Nine cables and hoses climb one leg of a gantry as a bundle 38 mm thick. They need a trunking that shields them from knocks and powder and can be opened for service.

The post's face is 120 mm wide. From the trunking's mid-height, on the post's centre line, the post has M6 threads at 0 and ±600 mm. Two more M6 threads at ±705 mm, 20 mm to one side, take the P-clips that hold the bundle; the clips lie on the trunking's back and bring the bundle 1 mm off it. A foot gusset ends 730 mm below mid-height and a cap plate begins 785 mm above it. The bundle needs space to bend out at the top.

A lid slips over the sides, with 3.5 mm tapping screws at ±500 mm, 29 mm off the post. Its inner face lies 41.5 mm off the post, and the clips reach 41.3 mm. 30 a year.

It carries nothing but its own lid, so thin sheet will do: 1.5 mm DC01, laser-cut, folded to a channel and powder-coated.

The bundle sits 6 mm off centre to make room for the clip screws, so it reaches 25 mm from the middle. A width of 62 mm leaves 29.5 inside. The sides are 40 mm deep, and the lid closes over them, 0.2 mm clear of the clips.

The length is 1,450 mm. Its lower end clears the gusset by 5 mm, and the upper end stops 60 mm under the cap plate, where the bundle bends out.

The back has five 6.6 mm holes: three fix the duct, and the outer two let the clip screws pass through into the post, so the cables hang on the post and not on the sheet. Pilot holes of 2.7 mm in the sides take the lid's tapping screws. The sides have no vent holes: the lid's lips reach down only to 21 mm off the post, and through holes below them powder would drift in onto the cables. The cables give off only about 2 W in here, and the open ends air them; the upper one lies under the cap plate.

The model, in CadQuery:

```python
"""Duct. Lies on its back, with the post's face at z = 0 and its upper end toward +x."""

import cadquery as cq

CLEAR = {4: 4.5, 5: 5.5, 6: 6.6, 8: 9, 10: 11, 12: 13.5, 16: 18}
SKIN_T, PILOT_D = 1.5, 2.7
DUCT_W = 62
DUCT_H = 40
DUCT_L = 1450
DUCT_SCREWS = (-600, 0, 600)
LIP_SCREW = 14
DUCT_LID_SCREWS = (-500, 500)
TRUNK_CLAMPS = [(-705, 20), (705, 20)]


def trough(length, width, height, r):
    """A block on z = 0, with its long lower edges rounded to r."""
    return (
        cq.Workplane("XY")
        .box(length, width, height, centered=(True, True, False))
        .edges("|X and <Z")
        .fillet(r)
    )


def channel(length, width, height, t):
    inside = trough(length, width - 2 * t, height - t, t).translate((0, 0, t))
    return trough(length, width, height, 2 * t).cut(inside)


floor_holes = (
    cq.Workplane("XY")
    .pushPoints([(x, 0) for x in DUCT_SCREWS] + TRUNK_CLAMPS)
    .circle(CLEAR[6] / 2)
    .extrude(SKIN_T)
)

lid_holes = (
    cq.Workplane("XZ", origin=(0, 0, DUCT_H + 2 * SKIN_T - LIP_SCREW))
    .pushPoints([(x, 0) for x in DUCT_LID_SCREWS])
    .circle(PILOT_D / 2)
    .extrude(DUCT_W, both=True)
)

duct = channel(DUCT_L, DUCT_W, DUCT_H, SKIN_T).cut(floor_holes).cut(lid_holes)

result = duct
```
